The sealed electronics module of an outdoor car charger hangs on a wall tray. Design its wall-side half. Sizes are in mm from the centreline and the live pins' row, up positive.

- **Front shell:** seam 144.6 wide, from +73 to -137.5, V-shaped below. Screw holes at x ±78.5, y -86, -14 and +58, and at ±49, -110.5. A tongue reaches 1.3 past the seam and presses a 3 x 3 sponge ring to 1.9.
- **Pins:** five 9 mm bodies with 7 x 1.5 O-rings 16.5 behind the seam, at x -36 to +36 every 18. The one at -36 sits 4 lower. They stand on a board whose back is 12.5 behind the seam.
- **Tray:** four hooks a side, 11 high, starting at y -74, -38, -2 and +34. The module slides down behind them, 15.2 to 19.2 behind the seam, within x ±82.3. Seen from the front, the third hook from below on the right has a 4.5 hole for a padlock, at x 77.5, y +3.5.
- **Load:** 71 N away from the wall, on the lowest pair.
- **Cable clamp:** needs 3 of depth along the top edge, 96 wide and 5 high.
- **Weather:** -30 to +40 °C, IP54, vented through a membrane 12 wide, glued inside the back. Water on the back must miss the pins.
- **Yearly:** 100,000.

This half has to seal, carry the module and let five pins through. It is moulded in flame-retardant polycarbonate with 2.2 mm walls, and side slides form the lugs.

Eight lugs go behind the tray's hooks. The lowest two take 35 N each. A lug stands out 10 mm, and its root has a section modulus of about 16 mm³: 35 x 10 / 16 = 22 MPa, against a yield near 60 MPa. Their leading edges are bevelled to find the hooks.

The sponge lies in a groove 3.2 mm deep, where the tongue leaves it 1.9 mm. The land inside the groove is 0.8 mm lower, so only the outer land stops the squeeze. Eight bosses outside the seal take the screws, so no screw hole opens into the module.

The pin bores are about 9.4 mm wide. That leaves the 1.5 mm O-ring cord 1.2 mm, a squeeze of 20%.

A 5 mm high rib on the back slopes from the middle to 56 mm on each side and leads water past the outermost pins. The top edge steps in for the cable clamp.

The model, in build123d:

```python
"""Rear shell, seen from the front: x to the right, y up, z out of the wall. The live pins' row is at y = 150, the seam at z = 48."""

from math import cos, radians, tan
from build123d import *

CUT = Mode.SUBTRACT
DRAFT = 0.6
PILOT = 2.9
KEEL_Y = -7.5
KEEL_ANGLE = 34.5
POWER = {"PE": (0, 0), "N": (16, 0), "L1": (-16, 0), "L2": (-8, -13.9), "L3": (8, -13.9)}
SHELL = 2.2
SHELL_HALF = 72.3
SHELL_TOP = 223
SHELL_FOOT = 12.5
SHELL_INSET = 8
BACK_Z, RIM_Z, RIM_H, FLANGE, SEAL_AT, GROOVE_W, GROOVE_H = 29, 48, 5, 3.2, 0.4, 3.4, 3.2
NOTCH_X, NOTCH_Y, NOTCH_R = 49, 39.5, 6.2  # a screw in a notch on each side of the socket keeps the seam shut against the plug's pull
SHELL_SCREWS = [(s * 78.5, y) for s in (-1, 1) for y in (64, 136, 208)] + [(s * NOTCH_X, NOTCH_Y) for s in (-1, 1)]
REBATE_HALF, REBATE_W, REBATE_H = 48, 5, 3  # along the top edge of the back
BOARD_Z = 35.5
BREATHER = (45, 70)
DRIP_Y, DRIP_PEAK, DRIP_HALF, DRIP_H = 174, 185, 56, 5
PITCH = 18
PIN_Y = 150
EARTH_LEAD = 4
POLES = {name: (k - 2) * PITCH for k, name in enumerate(POWER)}
PINS = {name: (x, PIN_Y - EARTH_LEAD * (name == "PE")) for name, x in POLES.items()}
PIN_BODY = 9
HOOKS, HOOK_L, LUG_X, LUG_T = [76 + 36 * k for k in range(4)], 11, 82, 3.2
PADLOCK = (77.5, HOOKS[2] + HOOK_L / 2)


def slope(angle):
    return tan(radians(angle))


def disc(d):
    with BuildSketch() as s:
        Circle(d / 2)
    return s.sketch


def rect(w, h, r=0):
    with BuildSketch() as s:
        RectangleRounded(w, h, r) if r else Rectangle(w, h)
    return s.sketch


def shape(*corners):
    """A polygon, anticlockwise; a third number rounds that corner."""
    with BuildSketch() as s:
        Polygon(*[c[:2] for c in corners], align=None)
        for x, y, r in (c for c in corners if len(c) > 2):
            fillet(s.vertices().sort_by_distance((x, y, 0))[0], r)
    return s.sketch


def mirrored(*right):
    return [*right, *[(-c[0], *c[1:]) for c in right[::-1] if c[0]]]


def both_sides(*right):
    return shape(*mirrored(*right))


def pad(sketch, start, end, at=((0, 0),), draft=DRAFT, on=Plane.XY, mode=Mode.ADD):
    """Extrudes the sketch from one height over a plane to another, narrowing by the draft, at each place."""
    solid = extrude(sketch, abs(end - start), dir=(0, 0, 1), taper=draft, mode=Mode.PRIVATE).solid()
    solid = solid if end > start else solid.mirror(Plane.XY)
    add([on.location * Pos(x, y, start) * solid for x, y in at], mode=mode)


def band(outer, inner, start, end, on=Plane.XY, mode=Mode.ADD):
    pad(outer - inner, start, end, draft=0, on=on, mode=mode)


def turned(*profile, at=(Location(),), mode=Mode.ADD):
    """Revolves (radius, z) corners about z."""
    solid = revolve(Plane.XZ * shape(*profile), Axis.Z, mode=Mode.PRIVATE)
    add([place * solid for place in at], mode=mode)


def edges_on(part, *planes):
    return [e for e in part.edges() if all(abs(p.to_local_coords(e @ t).Z) < 1e-4 for p in planes for t in (0, 0.5, 1))]


def keel_y(x, inset):
    return KEEL_Y + abs(x) * slope(KEEL_ANGLE) + inset / cos(radians(KEEL_ANGLE))


def keel_x(y, inset):
    return (y - keel_y(0, inset)) / slope(KEEL_ANGLE)


def shell_corners(by):
    """The module's outline, grown all round."""
    half, foot, inset = SHELL_HALF + by, SHELL_FOOT - by, SHELL_INSET - by
    side, roof = NOTCH_X - NOTCH_R + by, NOTCH_Y + NOTCH_R - by
    notch = [(side, keel_y(side, inset), NOTCH_R + by), (side, roof, NOTCH_R - by), (keel_x(roof, inset), roof, NOTCH_R + by)]
    return mirrored((keel_x(foot, inset), foot, 20 + by), *notch, (half, keel_y(half, inset), 10 + by), (half, SHELL_TOP + by, 10 + by))


def shell_plan(by):
    return shape(*shell_corners(by))


def clamp_rebate(mode):
    """Clears a strain relief on a thick cable in a top entry, while the module stands high to dock."""
    pad(rect(2 * REBATE_HALF, 2 * REBATE_W, 1), BACK_Z, BACK_Z + REBATE_H, [(0, SHELL_TOP)], mode=mode)


lug = shape((0, 0), (HOOK_L, 0), (HOOK_L, LUG_T), (3, LUG_T), (0, LUG_T - 1.4))  # its leading edge is bevelled in front and at the side
with BuildPart() as p:
    pad(shell_plan(0), RIM_Z, BACK_Z, draft=1)
    pad(shell_plan(FLANGE), RIM_Z, RIM_Z - RIM_H)
    pad(disc(8), RIM_Z, RIM_Z - 11, SHELL_SCREWS)
    for s in (-1, 1):
        pad(rect(5, 3), RIM_Z, RIM_Z - 11, [(x - s * 5, y) for x, y in SHELL_SCREWS if x * s > 0])
        pad(lug, s * (SHELL_HALF - 1), s * LUG_X, [(y, BACK_Z + 0.3) for y in HOOKS], on=Plane.YZ)
        pad(shape(*[(s * (LUG_X + x), y) for x, y in ((-2.6, -1), (1, -1), (1, 5))][::s]), BACK_Z, BACK_Z + 4, [(0, y) for y in HOOKS], 0, mode=CUT)
    pad(both_sides((0, DRIP_PEAK), (DRIP_HALF, DRIP_Y), (DRIP_HALF, DRIP_Y + 1.6), (0, DRIP_PEAK + 1.6)), BACK_Z, BACK_Z - DRIP_H)  # sheds water to both sides of the pins
    pad(disc(4), BACK_Z, BACK_Z - DRIP_H, [(0, DRIP_PEAK)])  # takes the sprue
    pad(shell_plan(-SHELL), RIM_Z, BACK_Z + SHELL, draft=1, mode=CUT)
    pad(rect(2 * (REBATE_HALF + SHELL), REBATE_W), BACK_Z + SHELL, BACK_Z + SHELL + REBATE_H, [(0, SHELL_TOP - SHELL - REBATE_W / 2)])
    fillet(edges_on(p, Plane.XY.offset(BACK_Z + SHELL)), 1)
    fillet(max(edges_on(p, Plane.XY.offset(BACK_Z + SHELL + REBATE_H)), key=lambda e: e.center().Y), 1)
    clamp_rebate(CUT)
    band(shell_plan(SEAL_AT + GROOVE_W / 2), shell_plan(SEAL_AT - GROOVE_W / 2), RIM_Z, RIM_Z - GROOVE_H, mode=CUT)
    pad(shell_plan(SEAL_AT), RIM_Z, RIM_Z - 0.8, draft=0, mode=CUT)  # only the outer land stops the squeeze
    pad(disc(PIN_BODY + 4.4), BACK_Z + SHELL, BOARD_Z - 0.5, PINS.values())
    bore = PIN_BODY / 2 + 0.2
    turned((0, BACK_Z), (bore - 0.03, BACK_Z), (bore + 0.02, BOARD_Z - 1.7), (bore + 0.5, BOARD_Z - 0.5), (0, BOARD_Z - 0.5), at=[Pos(*a) for a in PINS.values()], mode=CUT)
    pad(disc(PILOT), RIM_Z, RIM_Z - 11, SHELL_SCREWS, mode=CUT)
    pad(disc(4.5), BACK_Z, BACK_Z + 4, [PADLOCK, BREATHER], 0, mode=CUT)

result = p.part
```
